A sprung bow behind a pool cleaner's tubes keeps ladders and steps from trapping it, with loose rollers threaded on. Datum: the mid-line of two tubes, s along it from the foot, t negative toward the bow's side. The lower tube's outside is at t = -50.
- Lower end: four fins at s = 52 to 88 have a slot at t = -63, 24.3 × 3.9 mm at the lowest fin. The part enters from above and must click behind that fin.
- Upper end: a socket of 8.1 mm bore with its mouth at t = -86, s = 598, leaning 43.5° in toward the tubes. It keeps that bore for 16, then narrows to 5.8 at 17.3 and 4 at 30, with two side windows 11.5 in for catches.
- Twelve rollers, 24.2 long with 9.8 bore, and a stop 16 long with a land 4 long of 8.2 bore, go on from the upper end.
- The bow must stand at least 120 clear of the lower tube.
- It flexes in use and comes off by hand.
- Pool water and sun; 50,000 a year.

The bow must be springy, round where the rollers turn, and flat where it is held. One PP moulding does all three: an 8 mm rod that grows out of a flat blade.

It leaves the mould already bowed. Moulded straight and bent to 240 mm radius, the rod would stay strained by 4/240 = 1.7%, and PP would creep and lose its spring. Three arcs of 450, 240 and 560 mm radius carry the rod's centre out to t = -201, about 150 mm off the lower tube, and back in line with the socket. The mould's parting follows the centre line. Flutes 1.7 mm deep on both faces thin the rod for moulding.

The tongue is 24 × 3.6 mm. Slots beside its edges make two prongs, whose barbs, 0.9 mm proud, click behind the last fin.

For the stop and the socket the rod has 0.7 mm barbs on its flanks, and is slit there so that they spring inward. Across the barbs it measures 9.4 mm, so the 9.8 mm rollers still pass. The blade's end, 19.5 mm wide, holds the first roller.

The part in CadQuery (millimetres):

```python
"""Bumper strap. A fluted, springy rod on a flat blade."""

from itertools import accumulate
from math import cos, degrees, radians, sin, tan
import cadquery as cq

FINS = (52, 64, 76, 88)
ROD_D, KNEE, BLADE_L, BLADE_ANGLE = 8, (-63, 94), 53, -41.5
BOW, BOW_RUNOUT = [(450, 24), (240, 48), (560, 13)], 8      # radius, angle; then straight to the socket
TONGUE_W, TONGUE_T, BARB, BLADE_WIDEST = 24, 3.6, 0.7, -38
FLUTE_W, FLUTE_DEEP = 2.2, 1.7              # they keep the rod's section thin enough to mould
BEADS = 12
BEAD_D = 19.5
BEAD_PITCH = 25.5
STOP_AT = BEADS * BEAD_PITCH + 1.5
STOP_LAND = 4
ROD_BARB, ROD_BARB_W, ROD_SLIT, STOP_SLIT, SOCKET_CATCH = 0.7, 3.2, 2.2, 40, 11.5       # the rod is slit between its flutes, so that its barbs spring
SLEEVE_DEPTH = 20
FLIP = cq.Location((0, 0, 0), (1, 0, 0), 180)


def turned(points):
    """A profile of (radius, height) revolved about Z."""
    return cq.Workplane("XZ").polyline(points).close().revolve(360, (0, 0, 0), (0, 1, 0))


def across(points, reach):
    """A profile drawn out to both sides of the XZ plane."""
    return cq.Workplane("XZ", origin=(0, reach, 0)).polyline(points).close().extrude(2 * reach)


def slope(length, angle):
    return length * tan(radians(angle))


def along(length):
    """The place on the strap's centre line at this length from the blade's end, with Z along the strap."""
    heading = BLADE_ANGLE
    t, s = KNEE[0] + BLADE_L * sin(radians(heading)), KNEE[1] + BLADE_L * cos(radians(heading))
    for radius, angle in BOW:
        turn = min(angle, degrees(max(length, 0) / radius))
        t += radius * (cos(radians(heading)) - cos(radians(heading + turn)))
        s += radius * (sin(radians(heading + turn)) - sin(radians(heading)))
        heading, length = heading + turn, length - radius * radians(turn)
    return cq.Location((t, 0, s), (0, 1, 0), heading) * cq.Location((0, 0, length))


BOW_L = sum(radius * radians(angle) for radius, angle in BOW)
BOW_END = BLADE_ANGLE + sum(angle for radius, angle in BOW)
SOCKET_AT = BOW_L + BOW_RUNOUT


def rod_path(start, end):
    """The rod's centre line; before 0 and past BOW_L it runs straight."""
    lengths = [start, *(k for k in (0, *accumulate(radius * radians(angle) for radius, angle in BOW)) if start < k < end), end]
    edges = []
    for a, b in zip(lengths, lengths[1:]):
        first, middle, last = [cq.Vector(*along(k).toTuple()[0]) for k in (a, (a + b) / 2, b)]
        if 0 < (a + b) / 2 < BOW_L:
            edges.append(cq.Edge.makeThreePointArc(first, middle, last))
        else:
            edges.append(cq.Edge.makeLine(first, last))
    return cq.Wire.assembleEdges(edges)


def rod_barbs(skew=0):
    """Two barbs on the rod's flanks, which catch toward -Z at the origin; skew lays half of each catch face along the mould's pull"""
    r, half, rise = ROD_D / 2, ROD_BARB_W / 2, slope(ROD_BARB_W / 2, skew)
    barbs = turned([(0, -2), (r + ROD_BARB, -2), (r + ROD_BARB, rise + 0.5), (r - 0.2, rise + 2.9), (0, rise + 2.9)])
    return barbs.intersect(across([(-half, 0), (0, 0), (half, rise), (half, 6), (-half, 6)], ROD_D))


def rod_slit(start, end):
    """Parts the rod's two lobes; it widens toward both faces, and so do its ends"""
    half, reach = ROD_SLIT / 2, ROD_D / 2 + 1
    waist = [(0, half), (reach, half + 0.2), (reach, -half - 0.2), (0, -half), (-reach, -half - 0.2), (-reach, half + 0.2)]
    web = across([(-0.3, 0), (0.3, 0), (reach + 1, -1.2 * reach - 1), (reach + 1, -10), (-reach - 1, -10), (-reach - 1, -1.2 * reach - 1)], ROD_D)
    slit = cq.Workplane(cq.Plane(along(start - 7))).polyline(waist).close().sweep(rod_path(start - 7, end + 7))
    for place in (along(start), along(end) * FLIP):
        slit = slit.cut(web.val().moved(place))
    return slit


def plate(place, thick, wide):
    """A section of the blade, with pointed edges."""
    points = [(-thick / 2, thick / 4 - wide), (0, -wide), (thick / 2, thick / 4 - wide), (thick / 2, wide - thick / 4), (0, wide), (-thick / 2, wide - thick / 4)]
    return cq.Wire.makePolygon([cq.Vector(x, y, 0) for x, y in points], close=True).moved(place)


t, catch, w, r = KNEE[0], FINS[0] - 1.4, TONGUE_W / 2, ROD_D / 2
rod_end = SOCKET_AT + SLEEVE_DEPTH - 4
knee = cq.Location((t, 0, KNEE[1]), (0, 1, 0), BLADE_ANGLE / 2)
blade = cq.Solid.makeLoft([
    plate(cq.Location((t, 0, catch + 2)), TONGUE_T, w),
    plate(knee, TONGUE_T / cos(radians(BLADE_ANGLE / 2)), w),
    plate(along(3 - BLADE_L), TONGUE_T, w),
    plate(along(BLADE_WIDEST), 4.2, w + 3),
    plate(along(-18), 4.3, w + 1),
    plate(along(-4), 4.4, BEAD_D / 2),
    plate(along(0), 0.8, BEAD_D / 2 - 1),
], True)

strap = (
    cq.Workplane(cq.Plane(along(-6))).circle(r).sweep(rod_path(-6, rod_end))
    .union(turned([(0, 0), (r, 0), (0.5, 4), (0, 4)]).val().moved(along(rod_end)))
    .union(turned([(0, 0), (r, 0), (2, -16), (0, -16)]).val().moved(along(-6)))
    .union(blade)
)

# The bead stop clicks in between two pairs of barbs, the socket behind a third
stop = STOP_AT + STOP_LAND
strap = (
    strap
    .union(rod_barbs().val().moved(along(STOP_AT - 0.1) * FLIP))
    .union(rod_barbs().val().moved(along(stop + 0.1)))
    .union(rod_barbs(BOW_END + 1).val().moved(along(SOCKET_AT + SOCKET_CATCH)))
    .cut(rod_slit(stop - STOP_SLIT / 2, stop + STOP_SLIT / 2))
    .cut(rod_slit(SOCKET_AT + 1, SOCKET_AT + SLEEVE_DEPTH + 2))
)
for side in (1, -1):
    flute = [(side * (r + 1), -FLUTE_W * 0.7), (side * (r - FLUTE_DEEP), -FLUTE_W / 4), (side * (r - FLUTE_DEEP), FLUTE_W / 4), (side * (r + 1), FLUTE_W * 0.7)]
    strap = strap.cut(cq.Workplane(cq.Plane(along(-24))).polyline(flute).close().sweep(rod_path(-24, SOCKET_AT + SLEEVE_DEPTH + 1)))

# Two prongs with barbs that click behind the last fin
prongs = [(w, catch + 2), (w, catch), (w + BARB + 0.2, catch), (w + BARB + 0.2, catch - 1), (w - 1, catch - 6)]
strap = strap.union(
    cq.Workplane("YZ", origin=(t - TONGUE_T / 2, 0, 0))
    .polyline(prongs + [(-y, s) for y, s in prongs[::-1]]).close()
    .extrude(TONGUE_T)
)
slot = cq.Sketch().rect(2.5, 28).vertices().fillet(1).reset()
for side in (1, -1):
    for depth in (4, -4):
        strap = strap.cut(
            cq.Workplane("YZ", origin=(t, side * (w - 5.75), catch + 6))
            .placeSketch(slot)
            .extrude(depth, taper=-1)
        )

result = strap
```
